In a toy gearbox this piece turns the drive through a right angle and makes the first two reductions possible. It spins on a fixed 2 mm steel pin. The motor's axis crosses the pin at right angles, and that point is the datum. The motor pinion has 9 teeth of module 0.5 and covers 5.1 to 10.1 mm from the pin; this piece must turn 3.44 times slower, at about 1,600 rpm. It drives a 36-tooth wheel of module 0.5 on a parallel axis 12 mm away, which lies from 1.3 mm below the datum to 0.7 above. A sleeve 4.8 mm across stands on that axis further down. Along the pin there is room from 4.3 mm below the datum, where the case has a boss, to 3.3 above, where the next gear begins. Stalled, the motor gives 2.3 mN·m. Greased, indoors; 100,000 a year.

A reduction of 3.44 from 9 teeth makes 31 crown teeth, and centres of 12 mm with a 36-tooth wheel leave 12 teeth for the spur pinion. Both are moulded in one piece of acetal, which runs on greased steel without a bush. The forces are small: 2.3 / 2.25 is about 1 N at the crown.

The crown's teeth stand only between radii of 7.7 and 8.5 mm. Over that 0.8 mm their flanks already have to lean from 19° to 31° to suit the motor pinion, so a wider ring would add little useful contact. The disc is 17.2 mm across and passes the neighbouring sleeve by 1 mm. The tooth tips end 0.55 mm below the 36-tooth wheel.

Above the pinion a 4 mm sleeve continues to 0.1 mm short of the next gear and keeps it at its height. The bore is 2.1 mm with a lead-in. The gate scar lies in a well 0.4 mm deep in the back, so it can't rub on the case's boss.

CAD program (CadQuery, mm):

```python
"""Crown gear. Its back lies on z = 0 and the pin runs along z; the datum, where the motor's axis crosses the pin, is at z = 4.25."""

import cadquery as cq
from math import acos, cos, degrees, pi, radians, sin, tan

LEAD_IN = 0.3
MODULE, PRESSURE_ANGLE, ROOT_ROUND, BACKLASH = 0.5, 20, 0.27, 0.1
PINION_FORM = (0.3, 1, 1.4)
MOTOR_FORM = (0.3, 0.95, 1.25)
MOTOR_TEETH, CROWN_TEETH, CROWN_PINION_TEETH = 9, 31, 12
BEARING_PLAY = 0.1
IDLER_PLAY = 0.1
CROWN_Z, CROWN_DISC, CROWN_TIP, CROWN_PINION_H, CROWN_SLEEVE = -4.25, 1.2, -1.85, 5.15, 4
CROWN_RADII = (7.7, 8.5)
THIRD_Z = 3.3
GATE_AT, GATE_WELL, GATE_WELL_DEPTH = 3.2, 2, 0.4  # the gate scar lies sunk in a well
PIN_D = 2


def polar(radius, angle):
    return radius * cos(radians(angle)), radius * sin(radians(angle))


def involute(angle):
    return tan(angle) - angle


def tooth_angle(teeth, shift, radius):
    """Half the angle that an involute tooth takes up at this radius."""
    pressure = radians(PRESSURE_ANGLE)
    pitch_radius = MODULE * teeth / 2
    thickness = MODULE * (pi / 2 + 2 * shift * tan(pressure)) - BACKLASH / 2
    there = acos(min(pitch_radius * cos(pressure) / radius, 1))
    return degrees(thickness / 2 / pitch_radius + involute(pressure) - involute(there))


def gear_outline(teeth, form):
    """A spur gear with one tooth on +x."""
    shift, addendum, dedendum = form
    pitch_radius = MODULE * teeth / 2
    tip, root = pitch_radius + MODULE * (addendum + shift), pitch_radius - MODULE * (dedendum - shift)
    heel = root + MODULE * ROOT_ROUND
    foot = max(heel, pitch_radius * cos(radians(PRESSURE_ANGLE)))
    flank = [(r, tooth_angle(teeth, shift, r)) for r in (foot, (3 * foot + 2 * tip) / 5, tip)]
    step, half = 360 / teeth, flank[0][1]
    outline = cq.Workplane("XY").moveTo(*polar(heel, -half))
    for middle in (k * step for k in range(teeth)):
        rising = [polar(r, middle - a) for r, a in flank]
        falling = [polar(r, middle + a) for r, a in reversed(flank)]
        if foot > heel:
            outline = outline.lineTo(*rising[0])
        outline = outline.threePointArc(*rising[1:]).lineTo(*falling[0]).threePointArc(*falling[1:])
        if foot > heel:
            outline = outline.lineTo(*polar(heel, middle + half))
        outline = outline.threePointArc(polar(root, middle + step / 2), polar(heel, middle + step - half))
    return outline.close()


def bore(diameter, length):
    """A running bore with a lead-in at z = 0."""
    radius = diameter / 2
    return (
        cq.Workplane("XZ")
        .polyline([(0, 0), (radius + LEAD_IN, 0), (radius, LEAD_IN), (radius, length), (0, length)])
        .close()
        .revolve(360, (0, 0, 0), (0, 1, 0))
    )


def gate_well(back):
    return cq.Solid.makeCone(
        GATE_WELL / 2, GATE_WELL / 2 - GATE_WELL_DEPTH / 2, GATE_WELL_DEPTH, pnt=cq.Vector(GATE_AT, 0, back)
    )


def crown_tooth_section(radius):
    """The rack tooth that the motor pinion rolls on at this radius of the crown."""
    rolling = radius * MOTOR_TEETH / CROWN_TEETH
    flank = tan(acos(MODULE * MOTOR_TEETH / 2 * cos(radians(PRESSURE_ANGLE)) / rolling))
    half = pi * radius / CROWN_TEETH - rolling * radians(tooth_angle(MOTOR_TEETH, MOTOR_FORM[0], rolling)) - BACKLASH / 2
    pitch_z = -CROWN_Z - rolling
    side = [(half + (pitch_z - z) * flank, z) for z in (CROWN_DISC, CROWN_TIP - CROWN_Z)]
    return [*side, *((-y, z) for y, z in reversed(side))]


height = THIRD_Z - IDLER_PLAY - CROWN_Z
inner, outer = CROWN_RADII

tooth = (
    cq.Workplane("YZ", origin=(inner, 0, 0))
    .polyline(crown_tooth_section(inner))
    .close()
    .workplane(offset=outer - inner)
    .polyline(crown_tooth_section(outer))
    .close()
    .loft(ruled=True)
)
teeth = cq.Workplane("XY").polarArray(0, 0, 360, CROWN_TEETH).eachpoint(lambda loc: tooth.val().moved(loc))

result = (
    cq.Workplane("XY")
    .circle(outer + 0.1)
    .extrude(CROWN_DISC)
    .union(teeth)
    .union(gear_outline(CROWN_PINION_TEETH, PINION_FORM).extrude(CROWN_PINION_H))
    .union(cq.Workplane("XY").circle(CROWN_SLEEVE / 2).extrude(height))
    .cut(bore(PIN_D + BEARING_PLAY, height))
    .cut(gate_well(0))
)
```
